Two industrial cameras in each cell are aimed by sliding and turning them on a polished tube, 18 mm across with a 3 mm wall. Your piece grips that tube and carries a small mounting plate. Zero is the tube's axis. The plate's seat is flat, parallel to the tube and 22.5 from the axis; two M3 countersunk screws, 12 long, come through its 5 mm thickness, 7 to each side of the tube's centre plane. Heads of other screws stand under the plate from 14 mm along the tube either way, so stay inside that. Camera, lens and plate weigh under 200 g, with the optical axis 42 from the tube. Once set, the aim mustn't shift if someone brushes the lens, and one hex key has to be enough. Build rate: 240 a year.

A thin-walled tube shouldn't be dented by a set screw, so I use a slit bore that closes round it. The stock is 30 mm square aluminium bar, as 26 isn't a stock size. It is sawn over length, then milled to 26 mm square and 42.5 mm long, so that the plate's seat is a milled face and not a sawn one. The block reaches 13 mm each way along the tube, just inside the screw heads, and leaves 4 mm of metal on either side of the bore.

The bore is reamed to 18.05. A 1.5 mm slit runs from it to the far end, and one M4 screw crosses the slit 14 mm from the axis, clear of the tube and 6 mm from the end. One jaw has a clearance hole and the other the thread, so there is no nut to hold while the camera is aimed.

The opposite end is the plate's seat. Above the bore 13.5 mm of metal is left, enough for two M3 threads 8 deep without breaking through. The bar is anodised black.

CAD program (FreeCAD, mm):

```python
"""Camera clamp."""

import FreeCAD as App
import Part
from FreeCAD import Vector

PITCH = {3: 0.5, 4: 0.7, 5: 0.8, 6: 1, 8: 1.25, 10: 1.5, 12: 1, 16: 1.5}
CLEAR = {3: 3.4, 4: 4.5, 5: 5.5, 6: 6.6, 8: 9}
UPWARD = Vector(0, 0, 1)
RIGHT = Vector(1, 0, 0)
BACK = Vector(0, 1, 0)
ROD_BORE = 18.05
SLIT = 1.5
CLAMP, CLAMP_END, CLAMP_SCREW = 26, 20, 14
CAMERA_STEP = 42
CAMERA = 29
CAMERA_PLATE_T = 5
CAMERA_SEAT = CAMERA_STEP - CAMERA / 2 - CAMERA_PLATE_T


def drill(body, places, d, depth, way=UPWARD):
    """Holes from places on a face; way points out of it."""
    for place in places:
        body = body.cut(Part.makeCylinder(d / 2, depth, place - way * depth, way))
    return body


def tap(body, places, m, depth):
    """A blind thread; its core hole goes three pitches further."""
    body = drill(body, places, m, depth)
    return drill(body, places, m - PITCH[m], depth + 3 * PITCH[m])


def slab(length, width, z0, z1, r=0):
    body = Part.makeBox(length, width, z1 - z0, Vector(-length / 2, -width / 2, z0))
    if r:
        upright = [e for e in body.Edges
                   if e.BoundBox.XLength < 0.01 and e.BoundBox.YLength < 0.01]
        body = body.makeFillet(r, upright)
    return body


LOW_CLAMP = Vector(0, CLAMP / 2, -CLAMP_SCREW)
PLATE_TO_CLAMP = [Vector(0, s * 7, CAMERA_SEAT) for s in (-1, 1)]


def clamp_screw_hole(body, place, width):
    body = drill(body, [place], 4, width, BACK)
    return drill(body, [place], CLEAR[4], width / 2, BACK)


def split_bar(top):
    """Square bar with a slit bore along x at z = 0."""
    body = slab(CLAMP, CLAMP, -CLAMP_END, top, 2)
    body = drill(body, [Vector(CLAMP / 2, 0, 0)], ROD_BORE, CLAMP, RIGHT)
    body = body.cut(slab(CLAMP, SLIT, -CLAMP_END, 0))
    return clamp_screw_hole(body, LOW_CLAMP, CLAMP)


clamp = split_bar(CAMERA_SEAT)
clamp = tap(clamp, PLATE_TO_CLAMP, 3, 8)

result = clamp
Part.show(result)
```
